Two small plastic rollers under a floor robot need axles. The same axle should serve both. Distances are from the roller's mid-plane.

- Front wheel: 13.4 mm wide, 3.14 mm bore, between plastic cheeks whose inner faces are at 7.25 mm on each side, and whose holes keep their size out to 10 mm.
- Tail roller: 12 mm wide, same bore, between plastic lugs from 6.5 to 9.9 mm on each side.
- All supports have 2.94 mm holes. The axle is pushed in from one side and must stay there without other parts.
- Ends may stand out of the lugs by no more than 0.5 mm.
- The rollers turn freely on it.
- Worst load: 33 N on the front wheel.
- Damp dust and mop water reach it.
- 120,000 a year.

A plain steel pin, 3 mm in diameter and 20 mm long, suits both places. It ends 10 mm from the mid-plane, less than 0.2 mm outside the tail lugs.

With 33 N at the middle of the 14.5 mm span, the bending moment is 33 × 14.5/4 = 120 N mm, and the stress 45 MPa. Low-carbon steel has ample reserve. At 120,000 a year, heading from wire wastes almost nothing. Zinc plating protects against the damp.

The knurl runs from 17.4 to 19.6 mm along the pin, so in both places it lies inside the cheek or lug on the side where the pin is pushed in. The smooth part goes through first and leaves the roller a clean journal. A 0.3 mm chamfer on the leading end guides it into the tight holes.

The part in CadQuery (millimetres):

```python
"""Caster pin."""

import cadquery as cq

CASTER_PIN = (3, 20, (17.4, 19.6))  # diameter, length, start and end of the knurl, which is not modelled

d, length, _ = CASTER_PIN

result = cq.Workplane("XY").circle(d / 2).extrude(length).faces("<Z or >Z").edges().chamfer(0.3)
```
